- A brass gland carries a hand-set switch through the cover of an outdoor transformer. This part holds it there, from above.
- It pulls together a 10 mm brass seat ring, the 6 mm cover and the gland's shoulder underneath, and squeezes a rubber seal by 0.8 mm on the way.
- The gland's thread is M42x1.5, with one flat along it 18.5 mm from the axis. That flat keys gland and seat, so no switching torque arrives here.
- In cold weather the tank's pressure falls 36 kPa below the air's and pulls the gland down with about 65 N.
- Heights from the seat's top: the switch's knob comes down to 26 mm above it.
- Position marks on the seat begin 28 mm from the axis and must stay readable.
- A spanner has to reach it from above before the knob is fitted.
- A screwed cap keeps rain off, but damp air may get in.
- One a transformer, 300 a year.

The position marks set the size. They begin 28 mm from the axis, so the nut is round and 54 mm in diameter, which leaves 1 mm in front of them. A hexagon of 50 mm across its flats would measure 57.7 mm over the corners and could cover the marks' inner ends.

For the spanner there are two flats, 50 mm apart and 7 mm high. Below them a full ring 5 mm high remains, so the nut presses on the seat all the way round. The wall is 6 mm, and 4 mm at the flats.

The nut is 12 mm high and holds 12 / 1.5 = 8 turns of thread. The gland's flat takes away about 56° of each turn, but the load is small: the seal's squeeze and some 65 N. It leaves 14 mm under the knob.

It is turned from brass tube, so little is bored away. Brass doesn't rust in damp air, and a nickel coat matches the seat's.

The model, in CadQuery:

```python
"""Gland nut. Clamps the cap's seat, the cover and the gland's shoulder, metal on metal.

z = 0 is the nut's top; the seat's top, from which the brief counts heights, is at z = -12.
"""

import cadquery as cq

GLAND_THREAD = 42
GLAND_NUT_D = 54
GLAND_NUT_H = 12
GLAND_NUT_FLATS = 50
GLAND_NUT_FLAT_H = 7

flats = (
    cq.Workplane("XY")
    .rarray(GLAND_NUT_FLATS + GLAND_NUT_D, 1, 2, 1)
    .rect(GLAND_NUT_D, GLAND_NUT_D)
    .extrude(-GLAND_NUT_FLAT_H)
)

result = (
    cq.Workplane("XY")
    .circle(GLAND_NUT_D / 2)
    .extrude(-GLAND_NUT_H)
    .edges("%CIRCLE")
    .chamfer(0.8)
    .faces(">Z")
    .workplane()
    .hole(GLAND_THREAD)
    .cut(flats)
)
```
